Under each rotor of a spray drone a nozzle hangs clear of the arm. Design the stem between them. Heights are below the arm's axis.

- Above: a socket with a 20.1 mm bore, its mouth at 103 mm and its seat at 73 mm
- Below: the nozzle body clamps round a 20 mm outside diameter over 16 mm, and the stem ends at 372 mm
- An 8 mm spray hose runs down inside, from the arm to the nozzle
- The nozzle weighs 70 g; a landing multiplies that by four
- Wet with crop chemicals
- 360 a year

Both ends take a 20 mm round, and the hose wants a clear way through, so the stem is a plain tube of 6061-T6, sawn to 299 mm and then anodised against the crop chemicals. It has no holes, because the socket is bonded and the nozzle clamps.

The load hardly counts. Four times 70 g is 2.7 N; even pushing sideways at the foot it makes 0.8 N m, or about 2 MPa on 375 mm³. The 1.5 mm wall gives the nozzle's clamp something firm to close on. It leaves a 17 mm bore, so the 8 mm hose slides through freely and can be changed without taking the stem off. The tube weighs 70 g.

30 mm of it stand in the socket, one and a half diameters, which keeps the bond in line.

The part in FreeCAD (millimetres):

```python
"""Lance. Its lower end, 372 mm below the arm's axis, lies on z = 0, and z runs up toward the arm."""

import FreeCAD as App
import Part
from FreeCAD import Vector

TIP_PAD = 46
CHANNEL_T = 2
LANCE_D, LANCE_WALL, LANCE_END = 20, 1.5, 372
LANCE_BOSS_L = 55
LANCE_Z = -TIP_PAD - CHANNEL_T
LANCE_SEAT = LANCE_BOSS_L - 30
LANCE_L = LANCE_END + LANCE_Z - LANCE_SEAT
d = LANCE_D
wall = LANCE_WALL
length = LANCE_L

tube = Part.makeCylinder(d / 2, length).cut(Part.makeCylinder(d / 2 - wall, length))

result = tube
Part.show(result)
```
